A child of three holds a toy's remote control by its handle, often with damp fingers. The left side of the handle needs a silver cover that looks like an inlay and gives a hold.

Positions: x outward from the remote's middle plane, z up from its foot.

- The handle's front shell has a recess 0.55 mm deep that follows its rounded surface, from about x = 9 round to the side seam, and from about z = 7 to 45.
- In the recess are two holes, 1.7 mm across, square to the seam plane, at x = 12.4, z = 19.6 and 27.
- Small fingernails must not be able to peel it off.
- The handle is screwed together from behind, so nothing may stand in the seam.
- 100,000 a year.

Silver paint would wear off under a child's hand, so the cover is a separate moulding in silver ABS. It follows the handle's curve and stands 0.7 mm proud of it. With the recess that makes a skin about 1.2 mm thick, with 0.08 mm left underneath for glue.

Four ribs cross the cover at a pitch of 7.3 mm. They stand 0.5 mm above it, enough for fingertips to feel and hold. Both edges are drafted, so the gap round the cover grows to about 0.5 mm at the front. The lower 0.5 mm of the cover's edge is sunk, but 0.7 mm stands free, and 1.2 mm where the four ribs run out at the side seam, so the glue must hold against a fingernail, there too; that is to be tested.

Two pegs, 1.5 mm across, enter the holes and place the cover while the glue sets. They point straight back, in the direction in which the mould opens, and so do the drafted edges. No slide is needed. The cover ends flush with the seam, so the rear shell can close.

The model, in CadQuery:

```python
"""Grip left."""

import math
import cadquery as cq

FINE_DRAFT = 0.6  # on bosses, ribs and bores
DRAFT = 1
SLOPE = math.tan(math.radians(DRAFT))
OVERRUN = 1  # of a half skin past its seam
INLAY_DEPTH, INLAY_PROUD, INLAY_PEG = 0.55, 0.7, 1.5
REMOTE_ROWS = ((0, -13.5, 13.5, 11, 7), (2, -17.1, 17.1, 13.6, 8.2), (8, -18.7, 18.7, 15, 8.7), (20, -19, 19, 15.5, 8.8), (34, -17.4, 17.4, 15.5, 8.8),
               (43, -15.8, 15.8, 15, 8.8), (47, -16.6, 16.6, 14.8, 8.8), (51, -20.3, 20.3, 15.5, 9), (58, -23.3, 23.3, 16.9, 9.2), (67, -24, 24, 18, 9.2),
               (75, -22.4, 22.4, 17, 9.2), (81, -18.3, 18.3, 13.6, 8.2), (84, -13, 13, 9.5, 6.5))
REMOTE_FULL = 2.6
GRIP_OUTLINE = ((9, 23), (10, 33), (13.5, 42), (19, 46.5), (25, 38), (26, 20), (21, 6.5), (14.5, 8.5), (10.5, 14.5))
GRIP_RIBS, GRIP_RIB_W, GRIP_RIB_H = ((11.9, 16), (10.7, 23.3), (11.3, 30.6), (13.6, 37.9)), 2.2, 0.5
GRIP_PEGS = ((12.4, -9.5, 19.6), (12.4, -9.2, 27))


def flowing(rows, count=300):
    """Close rows on curves that pass through the given ones and never overshoot them."""
    steps = [math.hypot(b[0] - a[0], max(abs(v - u) for u, v in zip(a[1:], b[1:]))) for a, b in zip(rows, rows[1:])]
    rates = [[(v - u) / h for u, v in zip(a, b)] for a, b, h in zip(rows, rows[1:], steps)]
    slopes = [rates[0], *([2 * p * q / (p + q) if p * q > 0 else 0 for p, q in zip(a, b)] for a, b in zip(rates, rates[1:])), rates[-1]]
    run, out = [sum(steps[:i]) for i in range(len(steps) + 1)], []
    for i in range(count + 1):
        s = run[-1] * i / count
        k = min(sum(r <= s for r in run), len(steps)) - 1
        t, h = (s - run[k]) / steps[k], steps[k]
        out.append([(1 + 2 * t) * (1 - t) ** 2 * a + t * (1 - t) ** 2 * h * p + t * t * (3 - 2 * t) * b + t * t * (t - 1) * h * q
                    for a, b, p, q in zip(rows[k], rows[k + 1], slopes[k], slopes[k + 1])])
    return out


def row_at(line, place, inset):
    """The row at a place of the surface that lies inset under the skin (over it, if negative)."""
    reach = abs(inset)
    near = [(r, math.copysign(math.sqrt(max(reach ** 2 - (r[0] - place) ** 2, 0)), inset)) for r in line if abs(r[0] - place) <= reach + 1e-6]
    pick = min if inset > 0 else max
    return [place, -pick(-r[1] - d for r, d in near), *(pick(r[i] - d for r, d in near) for i in (2, 3, 4))]


def arch(row, full, start=0.0, lean=0.0, tilt=0.0):
    """Half a section, in front of the seam. full: 2 is an ellipse, 4 nearly square."""
    z, x0, x1 = row[:3]
    depth, half = row[3] - start, (x1 - x0) / 2
    fine = []
    for k in range(201):
        c, rise = math.cos(k * math.pi / 200), math.sin(k * math.pi / 200) ** (2 / full) * depth if 0 < k < 200 else 0
        fine.append(cq.Vector((x0 + x1) / 2 + (half - lean * rise) * math.copysign(abs(c) ** (2 / full), c), -(start + rise), z - tilt * (start + rise)))
    run = [0]
    for a, b in zip(fine, fine[1:]):
        run.append(run[-1] + (b - a).Length)
    spots = [(sum(r <= s for r in run) - 1, s) for s in (run[-1] * k / 12 for k in range(1, 12))]
    points = [fine[0], *(fine[i] + (fine[i + 1] - fine[i]) * ((s - run[i]) / (run[i + 1] - run[i])) for i, s in spots), fine[-1]]
    ends = [cq.Vector(-lean, -out, -tilt * out).normalized() * (run[-1] / 12) for out in (1, -1)]
    return cq.Edge.makeSpline(points, tangents=ends, parameters=list(range(13)), scale=False)


def levels(rows, inset, count):
    """Rows at even steps along the surface; a loft through uneven sections would bulge."""
    first, last, line = rows[0][0], rows[-1][0], flowing(rows)
    places = [first + inset + (r[0] - first) * (1 - 2 * inset / (last - first)) for r in line]
    return [row_at(line, places[round(k * (len(places) - 1) / (count - 1))], inset) for k in range(count)]


def remote_skin(inset):
    """The solid in front of the seam, drafted from the seam; it runs OVERRUN past the seam."""
    rows = REMOTE_ROWS
    wires, middle, half = [], (rows[0][0] + rows[-1][0]) / 2, (rows[-1][0] - rows[0][0]) / 2
    for row in levels(rows, inset, 33):
        edge = arch(row, REMOTE_FULL, -OVERRUN, SLOPE, SLOPE * (row[0] - middle) / half)
        wires.append(cq.Wire.assembleEdges([edge, cq.Edge.makeLine(edge.endPoint(), edge.startPoint())]))
    return cq.Workplane(obj=cq.Solid.makeLoft(wires))


def grip_outline():
    """A smooth outline drawn out from the seam to the front, narrowing on its way."""
    curve = cq.Edge.makeSpline([cq.Vector(x, 0, z) for x, z in GRIP_OUTLINE], periodic=True)
    spots = [(curve.positionAt(k / 40), curve.tangentAt(k / 40).cross(cq.Vector(0, 1, 0))) for k in range(40)]
    wires = []
    for y in (0, -22):
        more = (y - 2) * math.tan(math.radians(FINE_DRAFT))  # full size at y = 2
        points = [p + out * more + cq.Vector(0, y, 0) for p, out in spots]
        wires.append(cq.Wire.assembleEdges([cq.Edge.makeSpline(points, periodic=True, parameters=list(range(41)))]))
    return cq.Workplane(obj=cq.Solid.makeLoft(wires, True))


def make_grip_right():
    """A thin cover that follows the skin and lies in a shallow recess, on two pegs."""
    rib_sketch = (
        cq.Sketch()
        .push([(x + 8, z) for x, z in GRIP_RIBS])
        .rect(16, GRIP_RIB_W + 0.3)
        .reset()
        .vertices()
        .fillet(GRIP_RIB_W / 2)
    )
    crest = remote_skin(-INLAY_PROUD - GRIP_RIB_H)
    ribs = cq.Workplane("XZ").placeSketch(rib_sketch).extrude(20, taper=FINE_DRAFT).intersect(crest)

    inside = remote_skin(INLAY_DEPTH - 0.08)
    for peg in GRIP_PEGS:
        inside = inside.cut(cq.Workplane("XZ", origin=peg).circle(INLAY_PEG / 2).extrude(12, taper=-FINE_DRAFT))

    return grip_outline().intersect(remote_skin(-INLAY_PROUD)).union(ribs).cut(inside)


result = make_grip_right().mirror("YZ")
```
